- The air actuator on the back of the wrist in an exoskeleton; under pressure it bends the hand down.
- Datum: top of the rear carriage, midway between its two M2 threads; x toward the hand, z up.
- Rear end: bonded to an aluminium angle 2 thick and 31 wide, with an upright 15 high at x 12.5, leaning 5° forward.
- Front end: a similar angle, 1.5 thick and 14 wide. At 45° of flexion its screws are at x 93.8, z −27.5, on a plane falling 30.9°. Both uprights are forked, with a gap 5.4 wide: at y −9 in the rear one, in the middle of the front one.
- Inlet: a bonded nipple with a shank Ø3.9 × 4.2, clear of the carriage screws.
- Duty: −0.7 to 2.3 bar, relieved at 2.5; at least 0.57 N m about the wrist at 2.3 bar; 65° of bending.
- The side toward the arm must hardly stretch.
- Indoor use; 20 a year.

One side must keep its length while the other opens. Eight hollow ribs therefore stand on a 2.2 mm base strip. Air swells the ribs, their crowns push apart and the strip curls, about 9° a fold.

One pressure feeds every fold, so the ribs narrow from 46 to 20 mm toward the hand. The ribs' outer walls are 0.9 mm or more, and the rooms are round at foot and crown. Solid necks 4.2 mm high stiffen the rib faces, each pierced by one 3.2 mm duct.

No solid core could leave such rooms, a wax core would have to be cast and melted out for every piece, and a glued seam would be loaded by the pressure. Flexible resin, printed in one piece on its flank, lets every layer follow the outline of ribs and strip. A drain hole under the last rib lets the print be flushed through to the inlet.

The end ribs hold pockets for the angles' uprights, and the strip reaches under each bend as a lip for bonding. The inlet sits 9 mm to the side, so that a key reaches the screws.

The model, in FreeCAD:

```python
"""Bellows, as it sits at 45° of flexion. The brief's datum lies at x -38.3, z 98.9 here; the axes run the same way."""

import math
import FreeCAD as App
import Part
from FreeCAD import Vector

PLAY = 0.2  # on each side, in a printed socket
M2_HEAD_ROOM = 4.4
M2_WASHER = (6.0, 2.2, 0.5)  # wide washer under the rear anchor's screws: across, bore, thick
GUIDE_BLOCK_HOLES = 8.0
GUIDE_BLOCK_AT = -15.3
RIBS, FAN, FIRST_RIB = 8, 3.7, 5.0
BASE_R, BASE_T, BASE_INSET = 166.0, 2.2, 0.6
FIRST_FOOT = Vector(-23.0, 0, 98.9)
RIB_W = (46.0, 20.0)  # first and last: on one pressure, each fold's moment then suits its distance from the place where the bellows presses on the hand
RIB_SIDE = [(4.6, 1.2), (3.7, 3.8), (3.0, 7), (2.8, 11), (3.2, 14), (4.3, 16.6), (4.7, 19), (4.1, 21.3), (2.4, 23), (0, 23.7)]  # half thickness, height
RIB_FORM = [(0, 1, 1), (0.3, 1, 1), (0.55, 0.99, 1), (0.75, 0.96, 0.99), (0.9, 0.82, 0.96), (0.97, 0.6, 0.925), (1, 0.35, 0.89)]  # shares of width, thickness, height
ROOM_SIDE = [(0, 2), (1.6, 2.6), (2.25, 4.2), (1.8, 7), (1.55, 11), (1.95, 14.3), (3.05, 16.9), (3.5, 19.1), (3.0, 21), (1.75, 22.15), (0, 22.55)]
ROOM_FORM = [(0, 1, 1), (0.3, 1, 1), (0.55, 1, 1), (0.75, 0.98, 0.985), (0.9, 0.9, 0.945), (0.97, 0.68, 0.9), (1, 0.3, 0.86)]
ROOM_WAIST, FLANK_WALL = 6.0, 1.3  # the height toward which it shrinks at the flanks, and their wall
LINK_H, LINK_Z, LINK_INSET = 4.2, 9.8, 4.0  # the neck between two ribs is a solid bar, which stiffens their faces and carries the thrust; it ends so far inside their flanks
DUCT_D, DUCT_WALL = 3.2, 0.9  # one round duct through each neck, wide enough for the print to drain; it stands a little proud of the neck
INLET_D, INLET_L, INLET_Z, INLET_ROUND = 8.0, 8.2, 5.4, 4.0
INLET_Y = -9.0  # beside the rear anchor's screws, which stay in reach of the key
INLET_MOUTH, INLET_SOCKET, INLET_SOCKET_L = 5.6, 4.0, 4.5
PLUG_L = 2.2  # under the last rib: the print is flushed from here to the inlet, then plugged
REAR_TAB_L, REAR_TAB_T, REAR_TAB_W, REAR_TAB_SKIRT = 23.0, (3.5, 2.7), (37.0, 34.5), 1.2
FRONT_TAB_L, FRONT_TAB_T, FRONT_TAB_TIP_W = 14.0, (3.9, 2.7), 17.0
TAB_CORNER = 2.5
BOND = 0.1
UPRIGHT_AT, UPRIGHT_H, SLEEVE_WALL = 2.75, 15.0, 0.9  # its outer face, from the rib's middle; the wall round its pocket
REAR_ANCHOR, FRONT_ANCHOR = (22.8, 31.0, -INLET_Y, 2.0), (12.4, 14.0, 0.0, 1.5)  # length from the rib's middle, width, the place of the fork, and the thickness, which is also the bend's radius
HEEL_LIP = 2.2  # the base strip reaches so far from the rib's middle under the anchor's bend, and is bonded to it there
FORK_W, FORK_END, FRONT_SCREWS = 5.4, 5.4, (9.0, 3.5)  # the upright is forked round the duct
X, Y, Z = Vector(1, 0, 0), Vector(0, 1, 0), Vector(0, 0, 1)
CROSSWISE = App.Placement(Vector(), App.Rotation(Vector(1, 1, 1), 120))  # turns x to y, y to z and z to x
BLOCK_XS = (-GUIDE_BLOCK_HOLES / 2, GUIDE_BLOCK_HOLES / 2)
RUNNER_BLOCK_HOLES = [(0, y) for y in BLOCK_XS]


def fanned(angle):
    """A place on the base strip, so many degrees further round the bellows."""
    return App.Placement(Vector(), App.Rotation(Y, angle), Vector(0, 0, -BASE_R))


def rib_place(k):
    return App.Placement(FIRST_FOOT, App.Rotation(Y, FIRST_RIB)) * fanned(k * FAN)


def placed(shape, place):
    return shape.transformed(place.toMatrix())


REAR_TAB = App.Placement(FIRST_FOOT, App.Rotation(Z, 180))  # on both tabs, x runs outward from the end rib
FRONT_TAB = rib_place(RIBS - 1)
NIPPLE_AT = rib_place(0) * App.Placement(Vector(-INLET_L, INLET_Y, INLET_Z), App.Rotation(Y, -90))
REAR_HOLES = [(x - GUIDE_BLOCK_AT, y) for x, y in RUNNER_BLOCK_HOLES]
FRONT_HOLES = [(FRONT_SCREWS[0], s * FRONT_SCREWS[1]) for s in (-1, 1)]


def rib_loft(side, form, width, waist):
    """A whole rib, or the room in it: its profile, which thins toward both flanks and shrinks toward the waist. One that starts on its middle is round there too."""
    rows = [(-w, t, h) for w, t, h in form[:0:-1]] + form
    closed = side[0][0] == 0
    profile = [*side, *[(-x, z) for x, z in side[::-1] if x]]
    wires = []
    for w, t, h in rows:
        points = [Vector(x * t, -w * width / 2, waist + (z - waist) * h) for x, z in profile]
        curve = Part.BSplineCurve()
        curve.interpolate(Points=points, PeriodicFlag=closed, Parameters=[float(i) for i in range(len(points) + closed)])
        edges = [curve.toShape()]
        if not closed:
            edges.append(Part.LineSegment(points[-1], points[0]).toShape())
        wires.append(Part.Wire(edges))
    return Part.makeLoft(wires, True, False, False, 8)


def rib_width(k):
    return RIB_W[0] + (RIB_W[1] - RIB_W[0]) * k / (RIBS - 1)


def outline(arcs, z=0.0):
    """A closed wire of arcs, each given by three points, with straight lines between them."""
    arcs = [[Vector(x, y, z) for x, y in arc] for arc in arcs]
    edges = []
    for arc, following in zip(arcs, arcs[1:] + arcs[:1]):
        edges.append(Part.Arc(*arc).toShape())
        edges.append(Part.LineSegment(arc[2], following[0]).toShape())
    return Part.Wire(edges)


def link(k, hollow=False):
    """The neck from rib k to the next, or the duct in it. The ducts run in a line from the inlet to the middle of the last rib."""
    reach = BASE_R * math.radians(FAN) / 2 + hollow * DUCT_WALL / 2
    at = Vector(INLET_Y * (1 - k / (RIBS - 2)), LINK_Z, -reach)
    neck = Part.makeCylinder(DUCT_D / 2 + (0 if hollow else DUCT_WALL), 2 * reach, at)
    if not hollow:
        r = LINK_H / 2
        half = rib_width(k + 0.5) / 2 - LINK_INSET - r
        slot = outline([
            [(half, LINK_Z - r), (half + r, LINK_Z), (half, LINK_Z + r)],
            [(-half, LINK_Z + r), (-half - r, LINK_Z), (-half, LINK_Z - r)],
        ], -reach)
        neck = neck.fuse(Part.Face(slot).extrude(Vector(0, 0, 2 * reach))).removeSplitter()
    return placed(neck, rib_place(k + 0.5) * CROSSWISE)


def prism(points, half):
    """A profile of x and z, extruded so far to both sides."""
    corners = [Vector(x, -half, z) for x, z in points]
    return Part.Face(Part.makePolygon(corners + corners[:1])).extrude(Vector(0, 2 * half, 0))


def corner_edges(shape, *points):
    """The edges of a prism that run across it at these corners of its profile."""
    return [e for e in shape.Edges if any(e.CenterOfMass.distanceToPoint(Vector(x, 0, z)) < 0.001 for x, z in points)]


def tab(length, thickness, rib_w, tip_w, skirt=0.0):
    """A tab that runs outward from an end rib, and thins and narrows toward its tip."""
    foot, half = RIB_SIDE[0][0], rib_w / 2 - BASE_INSET
    edge = [(-1, half), (foot, half), (length, tip_w / 2)]
    leaf = prism([(-1, 0.1), (1, 0), (foot, -skirt), (length, -skirt), (length, thickness[1]), (-1, thickness[0])], rib_w)
    corners = [Vector(x, y, -UPRIGHT_H) for x, y in edge + [(x, -y) for x, y in edge[::-1]]]
    plan = Part.Face(Part.makePolygon(corners + corners[:1])).extrude(Vector(0, 0, 2 * UPRIGHT_H))
    tip = [e for e in plan.Edges if e.CenterOfMass.x > length - 0.001 and abs(e.CenterOfMass.z) < 0.001]
    return leaf.common(plan.makeFillet(TAB_CORNER, tip)).removeSplitter()


def upright(lean, out, height):
    """A point of an anchor's upright: so far outward of its outer face, at this height above the tab's underside."""
    return ((UPRIGHT_AT + out) / math.cos(math.radians(lean)) - height * math.tan(math.radians(lean)), height)


def fork_gap(at, grow=0.0):
    width = FORK_W - 2 * grow
    return Part.makeBox(2 * FORK_END, width, 3 * UPRIGHT_H, Vector(-FORK_END - grow, at - width / 2, -1.5 * UPRIGHT_H))


def anchor_sleeve(size, lean=0.0):
    """The wall round an upright's pocket, inside the end rib."""
    grow = BOND + SLEEVE_WALL
    inward = -size[3] - grow
    side = [upright(lean, *p) for p in ((inward, 1), (grow, 1), (grow, UPRIGHT_H + grow), (inward, UPRIGHT_H + grow))]
    sleeve = prism(side, size[1] / 2 + grow)
    sleeve = sleeve.makeFillet(grow, corner_edges(sleeve, *side[-2:]))
    return sleeve.cut(fork_gap(size[2], grow))


def anchor_pocket(size, holes, lean=0.0, run_out=0.0):
    """Room for an anchor that is pushed in from below, past the soft lip under its bend, and for the heads of its screws."""
    length, sheet, under = size[0] + BOND + run_out, size[3], -2 * REAR_TAB_SKIRT
    inner, inward = upright(lean, BOND, sheet + BOND), -sheet - BOND
    heel = upright(lean, inward, -BOND)
    half = size[1] / 2 + BOND
    pocket = prism([heel, (length, -BOND), (length, sheet + BOND), inner, upright(lean, BOND, UPRIGHT_H + BOND), upright(lean, inward, UPRIGHT_H + BOND)], half)
    pocket = pocket.makeFillet(sheet - BOND, corner_edges(pocket, inner))
    pocket = pocket.makeFillet(2 * sheet + BOND, corner_edges(pocket, heel))
    pocket = pocket.fuse(Part.makeBox(length - HEEL_LIP, 2 * half, sheet - under, Vector(HEEL_LIP, -half, under))).removeSplitter()
    pocket = pocket.cut(fork_gap(size[2], BOND))
    heads = [Part.makeCylinder(M2_HEAD_ROOM / 2, 3 * sheet, Vector(x, y, 0)) for x, y in holes]
    return pocket.multiFuse(heads).removeSplitter()


def base_section(k):
    y, r = rib_width(k) / 2 - 1.5 * BASE_INSET, BASE_T / 4
    c = r * (1 - math.sqrt(0.5))
    wire = outline([
        [(y - r, 0), (y - c, c), (y, r)],
        [(y, BASE_T - r), (y - c, BASE_T - c), (y - r, BASE_T)],
        [(-y + r, BASE_T), (-y + c, BASE_T - c), (-y, BASE_T - r)],
        [(-y, r), (-y + c, c), (-y + r, 0)],
    ])
    return placed(wire, rib_place(k) * CROSSWISE)


base = Part.makeLoft([base_section(k) for k in (0, (RIBS - 1) / 2, RIBS - 1)], True, False, False, 8)

# the inlet's nipple, rounded toward its mouth
narrowing = (INLET_D - INLET_MOUTH) / 2
round_r = (narrowing**2 + INLET_ROUND**2) / (2 * narrowing)
half_turn = math.asin(INLET_ROUND / round_r) / 2
shoulder = [Vector(-INLET_D / 2, 0, -INLET_ROUND), Vector(-INLET_D / 2, 0, -INLET_L), Vector(0, 0, -INLET_L), Vector(0, 0, 0), Vector(-INLET_MOUTH / 2, 0, 0)]
middle = Vector(-INLET_D / 2 + round_r * (1 - math.cos(half_turn)), 0, -INLET_ROUND + round_r * math.sin(half_turn))
boss_edges = Part.makePolygon(shoulder).Edges + [Part.Arc(shoulder[-1], middle, shoulder[0]).toShape()]
boss = Part.Face(Part.Wire(boss_edges)).revolve(Vector(0, 0, 0), Z, 360)

rooms = [placed(rib_loft(ROOM_SIDE, ROOM_FORM, rib_width(k) - 2 * FLANK_WALL, ROOM_WAIST), rib_place(k)) for k in range(RIBS)]
rooms += [link(k, hollow=True) for k in range(RIBS - 1)]
rooms = rooms[0].multiFuse(rooms[1:])

bellows = base.multiFuse([placed(rib_loft(RIB_SIDE, RIB_FORM, rib_width(k), RIB_SIDE[0][1]), rib_place(k)) for k in range(RIBS)])
bellows = bellows.multiFuse([link(k) for k in range(RIBS - 1)])
bellows = bellows.multiFuse([
    placed(tab(REAR_TAB_L, REAR_TAB_T, *REAR_TAB_W, REAR_TAB_SKIRT), REAR_TAB),
    placed(tab(FRONT_TAB_L, FRONT_TAB_T, RIB_W[1], FRONT_TAB_TIP_W), FRONT_TAB),
])
bellows = bellows.fuse(placed(boss, NIPPLE_AT)).removeSplitter()
bellows = bellows.cut(rooms)

# the anchors' pockets
bellows = bellows.multiFuse([placed(anchor_sleeve(REAR_ANCHOR, FIRST_RIB), REAR_TAB), placed(anchor_sleeve(FRONT_ANCHOR), FRONT_TAB)]).removeSplitter()
bellows = bellows.cut(placed(anchor_pocket(REAR_ANCHOR, REAR_HOLES, FIRST_RIB, run_out=1), REAR_TAB))
bellows = bellows.cut(placed(anchor_pocket(FRONT_ANCHOR, FRONT_HOLES), FRONT_TAB))

# room in the rear tab for the washers
for x, y in REAR_HOLES:
    washer_room = Part.makeCylinder(M2_WASHER[0] / 2 + PLAY, REAR_TAB_T[0], Vector(x, y, 0))
    bellows = bellows.cut(placed(washer_room, REAR_TAB))

# inlet and drain
inlet = Part.makeCylinder(DUCT_D / 2, INLET_L, Vector(0, 0, -INLET_L))
inlet = inlet.fuse(Part.makeCylinder(INLET_SOCKET / 2, 2 * INLET_SOCKET_L, Vector(0, 0, -INLET_SOCKET_L)))
bellows = bellows.cut(placed(inlet, NIPPLE_AT))
drain = Part.makeCylinder(DUCT_D / 2, 4 * PLUG_L, Vector(0, 0, -2 * PLUG_L))
bellows = bellows.cut(placed(drain, FRONT_TAB))

result = bellows.removeSplitter()
Part.show(result)
```
